An air-driven glove for stroke patients is open along the palm. This part draws it closed across the palm, and a helper fastens it with one hand. Distances run along its centre line from the fixed end; skews are anticlockwise, seen from outside.

- The fixed end lies on the wrist flap and is attached within the first 45 mm.
- It turns 90° round the hand's edge at 36 mm (skew -40°, inside radius 19 mm).
- In the thumb's web it turns 76° at 129 mm (skew 49°, radius 8 mm), then 113° at 166 mm (skew -13°, radius 7 mm).
- The free end lands on the back of the hand, with 45 mm of room past the last turn. The cloth under it is plain up to about 193 mm, and looped from there on.
- A palm pad, 46 mm long, sits round it at 86 mm.
- The web has room for a width of 25 mm.
- The helper pulls with about 15 N. It touches skin and sweat.
- 30,000 a year.

The path turns three times, each time on a different skew, yet every turn is a simple bend. So a flat strip can follow it, and no shaping is needed. I die-cut the strap from 2 mm neoprene fabric, which is soft enough to go round a 7 mm radius in the thumb's web.

It is 20 mm wide, which leaves 5 mm of the web free. A pull of 15 N on 20 × 2 mm is 0.4 MPa.

The length is 214 mm. The last turn ends at about 176 mm across the full width, so 38 mm lies flat on the back of the hand. That takes a piece of hook tape 28 mm long and 15 mm wide, with 6 mm left beyond it as a tab to peel. But the tape runs from 180 to 208 mm, so on the bare cloth only its last 15 mm would meet loops. Those 2.3 cm², at 5 to 8 N/cm², would hold 11 to 18 N, which is not surely more than the pull of 15 N. So I ask the glove's designer for a patch of loop tape, 20 × 20 mm, sewn on under the strap from 178 to 198 mm, across the edge of the looped cloth. With it, all 4.2 cm² grip, and hold 21 N or more. The free end is a half round of 10 mm radius, with no corner to catch or curl. The fixed end is cut square and gives the stitches a plain field. Only about its first 15 mm lie flat on the centre line; the rest bends with the first turn.

The part in CadQuery (millimetres):

```python
"""Strap."""

import math
import cadquery as cq

FABRIC = 2
FLAP_BENDS = [(29, 0, 90, 17), (77, 0, 24, 24)]
STRAP_WIDTH, STRAP_LENGTH, STRAP_START, STRAP_HEADING, STRAP_LIFT = 20, 214, (5, 13), 40, 1.8
STRAP_BENDS = [(129, 49, 76, 8), (166, -13, 113, 7)]


def allowance(angle, radius, thickness):
    return math.radians(abs(angle)) * (radius + thickness / 2)


def bend_start(bend, thickness):
    """The place in the flat where a bend begins, with y along its line."""
    x, skew, angle, radius = bend
    return cq.Location((x, 0, 0), (0, 0, 1), skew) * cq.Location((-allowance(angle, radius, thickness) / 2, 0, 0))


def bent(bend, thickness, share=1):
    """What a share of a bend does to the flat beyond it. It turns down, round the flat's underside."""
    _, _, angle, radius = bend
    start = bend_start(bend, thickness)
    turn = cq.Location((0, 0, -radius), (0, 1, 0), angle * share)
    return start * turn * cq.Location((-share * allowance(angle, radius, thickness), 0, radius)) * start.inverse


def strap_bends():
    """The first follows the flap round the edge of the hand; the others lead through the thumb's web to the back."""
    _, _, angle, radius = FLAP_BENDS[0]
    start_x = bend_start(FLAP_BENDS[0], FABRIC).toTuple()[0][0]
    middle = start_x + STRAP_LIFT + allowance(angle, radius + FABRIC, FABRIC) / 2
    return [((middle - STRAP_START[0]) / math.cos(math.radians(STRAP_HEADING)), -STRAP_HEADING, angle, radius + FABRIC), *STRAP_BENDS]


def line_ends(bend, thickness, share):
    """Where the line at a share of a bend meets the two long edges of the flat strap."""
    x, skew, angle, radius = bend
    skew = math.radians(skew)
    offset = (share - 0.5) * allowance(angle, radius, thickness)
    return [(x + offset / math.cos(skew) - y * math.tan(skew), y) for y in (-STRAP_WIDTH / 2, STRAP_WIDTH / 2)]


steps, place, solids = 24, cq.Location(), []
a, b = (0, -STRAP_WIDTH / 2), (0, STRAP_WIDTH / 2)
for bend in strap_bends():
    # the plain length up to the bend
    c, d = line_ends(bend, FABRIC, 0)
    plain = cq.Workplane("XY").polyline([a, c, d, b]).close().extrude(FABRIC)
    solids.append(plain.val().moved(place))

    # the bend itself
    wires = []
    for share in (math.sin(math.pi / 2 * k / steps) ** 2 for k in range(steps + 1)):
        a, b = line_ends(bend, FABRIC, share)
        corners = [cq.Vector(*a, 0), cq.Vector(*b, 0), cq.Vector(*b, FABRIC), cq.Vector(*a, FABRIC)]
        wires.append(cq.Wire.makePolygon(corners, close=True).moved(place * bent(bend, FABRIC, share)))
    solids.append(cq.Solid.makeLoft(wires))

    place = place * bent(bend, FABRIC)
    a, b = line_ends(bend, FABRIC, 1)

# the round end
end = (
    cq.Workplane("XY")
    .moveTo(*b)
    .lineTo(*a)
    .lineTo(STRAP_LENGTH - STRAP_WIDTH / 2, -STRAP_WIDTH / 2)
    .threePointArc((STRAP_LENGTH, 0), (STRAP_LENGTH - STRAP_WIDTH / 2, STRAP_WIDTH / 2))
    .close()
    .extrude(FABRIC)
)
solids.append(end.val().moved(place))

result = cq.Workplane(obj=solids[0].fuse(*solids[1:], glue=True, tol=1e-4))
```
